Shield contact for the wide edges of a five-port module housing in a network switch. It bridges two gaps at once: from a 0.25 mm sheet to the bezel on one face, and to the modules on the other.

Measured from the sheet's front edge (y=0) and the row's centre (x=0), in mm:
- 94.2 of straight edge is free between the housing's corner folds.
- The bezel's cut-out lies 0.70 off the outer face.
- Five modules, 18.35 wide at 19 pitch, pass 0 to 0.3 off the inner face, 0.15 when centred. They slide in and out 100 times and must not snag.
- Walls 0.25 thick stand on the inner face midway between modules. From y=0 to 2.3 they are stepped back, 0.15 off it.
- The sheet has slots 1.6 wide, y=7.05 to 8.15, six a module at 3 pitch.
- Outside, a circuit board's edge begins at y=7.5.
- Gaps between contacts: 3 at most.

Two per housing, 200,000 a year.

Gaps of a few tenths call for a very soft spring, so I choose phosphor bronze foil, 0.05 thick and nickel plated. It must be of spring temper: a centred module bends the fingers to some 500 MPa and the bezel to some 600, at which a soft or half-hard foil would take a set. It is stamped and folded round the sheet's edge at a radius of 0.125. An unbroken band along the fold leaves a place for welds.

Outside, 35 fingers arch 1.06 above the sheet, so a bezel at 0.70 presses them 0.36. Slots of 0.4 to 0.7 part them. Their feet turn up, to ride onto the sheet as the spring is pushed on, and end at y = 6.9, ahead of the board.

Inside are six fingers a module, 2.5 wide at 3 pitch, which leaves 1.5 free at each wall. Their crown stands 0.39 off the sheet, and a centred module presses it 0.24. Each narrows to a 1.2 tongue that slants into its slot, so a module being withdrawn finds no finger's tip to catch.

The part in FreeCAD (millimetres):

```python
"""Long spring. z = 0 is the middle of the sheet's thickness, and the bezel's side is up."""

import math
import FreeCAD as App
import Part
from FreeCAD import Vector

T = 0.25
CORNER_R = 0.15
PORTS = 5
PITCH = 19
PORT_H = 8.8
SLIT = 0.4  # from the middle of the housing's side wall to the spring's end, clear of the corner fold
PLAY = 0.1  # by which cuts overrun the fingers' ends, and an inner finger's first bend lies past its root
HEIGHT = PORT_H + 2 * T
MID_Z = HEIGHT / 2
WALL_X = PORTS * PITCH / 2
PORT_XS = [(i - (PORTS - 1) / 2) * PITCH for i in range(PORTS)]
DIVIDER_XS = [x + PITCH / 2 for x in PORT_XS[:-1]]
NOTCH_X = WALL_X - SLIT
FOIL = 0.05
LEAF_Z = (T + FOIL) / 2
TOE = [(6.4, LEAF_Z - 0.06, 0.6), (6.9, LEAF_Z + 0.2)]  # an outer finger's foot turns up, to ride onto the sheet
OUTER_LEAF = [(0, LEAF_Z), (1, LEAF_Z, 0.6), (3.7, LEAF_Z + 1.6, 3.5), *TOE]
OUTER_ROOT, OUTER_SLOT, INNER_ROOT, FINGER_CHAMFER = 1.3, (0.4, 0.7), 1.9, 0.4
CROWN_Y, CROWN_H = 4.4, 0.35  # of an inner finger; a centred module presses it 0.24
TONGUE_Y = 6.6
TONGUE_W = 1.2
KNEE_YS, TONGUE_L, TONGUE_DIP = (7.2, 7.6), 0.35, 0.12  # this spring's tongues turn into their slots at the first of KNEE_YS
FINGERS, FINGER_PITCH, FINGER_W = 6, 3, 2.5
FINGER_XS = [x + (i - (FINGERS - 1) / 2) * FINGER_PITCH for x in PORT_XS for i in range(FINGERS)]
LONG_L = 2 * NOTCH_X


def outline(corners):
    """Make a face on the XY plane through corners (u, v) or (u, v, radius)."""
    points = [Vector(c[0], c[1], 0) for c in corners]
    rounds = []  # start, middle and end of the arc at each corner
    for i, (corner, p) in enumerate(zip(corners, points)):
        r = corner[2] if len(corner) > 2 else 0
        if not r:
            rounds.append((p, None, p))
            continue
        back = (points[i - 1] - p).normalize()
        ahead = (points[(i + 1) % len(points)] - p).normalize()
        half = back.getAngle(ahead) / 2
        setback = r / math.tan(half)
        middle = p + (back + ahead).normalize() * (r / math.sin(half) - r)
        rounds.append((p + back * setback, middle, p + ahead * setback))

    edges = []
    last = rounds[0][2]
    for start, middle, end in rounds[1:] + rounds[:1]:
        edges.append(Part.LineSegment(last, start).toShape())
        if middle is not None:
            edges.append(Part.Arc(start, middle, end).toShape())
        last = end
    return Part.Face(Part.Wire(edges))


def bent(path, thickness):
    """The corners of a strip whose middle follows path; a corner's third number is its inside radius."""
    points = [Vector(c[0], c[1], 0) for c in path]
    ways = [(b - a).normalize() for a, b in zip(points, points[1:])]
    left, right = [], []
    for corner, p, a, b in zip(path, points, ways[:1] + ways, ways + ways[-1:]):
        side = Vector(-a.y - b.y, a.x + b.x, 0) * (thickness / 2 / (1 + a.dot(b)))
        inside, outside = (corner[2], corner[2] + thickness) if len(corner) > 2 else (0, 0)
        turns_left = a.cross(b).z > 0
        left.append((p.x + side.x, p.y + side.y, inside if turns_left else outside))
        right.append((p.x - side.x, p.y - side.y, outside if turns_left else inside))
    return right + left[::-1]


def mirrored(u, half):
    """The corners of half a shape on the left of u, and back on its right."""
    return [(u - w, *rest) for w, *rest in half] + [(u + w, *rest) for w, *rest in half[::-1]]


def outer_leaf(xs):
    """The path of the fingers that meet the bezel, and the tapered gaps between them, in (x, y)."""
    (narrow, wide), tip = OUTER_SLOT, OUTER_LEAF[-1][0]
    half = [(narrow / 2, OUTER_ROOT, CORNER_R), (wide / 2, tip - FINGER_CHAMFER), (wide / 2 + FINGER_CHAMFER, tip + PLAY)]
    return OUTER_LEAF, [mirrored(x, half) for x in xs]


def inner_leaf(xs, width, knee_y=KNEE_YS[0]):
    """The path of the fingers that meet the module, and the gaps beside them."""
    path = [(0, -LEAF_Z), (INNER_ROOT + PLAY, -LEAF_Z, 0.6), (CROWN_Y, -LEAF_Z - CROWN_H, 1.5),
            (knee_y, -LEAF_Z, 0.3), (knee_y + TONGUE_L, TONGUE_DIP - LEAF_Z)]
    half = [(width / 2, INNER_ROOT, CORNER_R), (width / 2, TONGUE_Y - FINGER_CHAMFER, CORNER_R),
            (TONGUE_W / 2, TONGUE_Y, CORNER_R), (TONGUE_W / 2, knee_y + TONGUE_L + PLAY)]
    xs = [xs[0] - width - 1, *xs, xs[-1] + width + 1]
    gaps = [mirrored((a + b) / 2, [((b - a) / 2 - w, *rest) for w, *rest in half]) for a, b in zip(xs, xs[1:])]
    return path, gaps


LONG_SPRING = LONG_L, outer_leaf(sorted(FINGER_XS + DIVIDER_XS)), inner_leaf(FINGER_XS, FINGER_W)


def leaf(length, path, gaps):
    profile = outline(bent(path, FOIL))
    # x to y, y to z
    profile.Placement = App.Placement(Vector(-length / 2, 0, 0), App.Rotation(Vector(1, 1, 1), 120))
    strip = profile.extrude(Vector(length, 0, 0))
    slots = []
    for corners in gaps:
        face = outline(corners)
        face.translate(Vector(0, 0, -MID_Z))
        slots.append(face.extrude(Vector(0, 0, 2 * MID_Z)))
    return strip.cut(slots)


def spring(length, upper, lower):
    """Two slotted leaves, joined by a fold round the sheet's front edge."""
    inner_r, outer_r = T / 2, T / 2 + FOIL
    x = -length / 2
    profile = Part.Wire([
        Part.Arc(Vector(x, 0, -outer_r), Vector(x, -outer_r, 0), Vector(x, 0, outer_r)).toShape(),
        Part.LineSegment(Vector(x, 0, outer_r), Vector(x, 0, inner_r)).toShape(),
        Part.Arc(Vector(x, 0, inner_r), Vector(x, -inner_r, 0), Vector(x, 0, -inner_r)).toShape(),
        Part.LineSegment(Vector(x, 0, -inner_r), Vector(x, 0, -outer_r)).toShape(),
    ])
    fold = Part.Face(profile).extrude(Vector(length, 0, 0))
    return fold.fuse(leaf(length, *upper)).fuse(leaf(length, *lower)).removeSplitter()


result = spring(*LONG_SPRING)
Part.show(result)
```
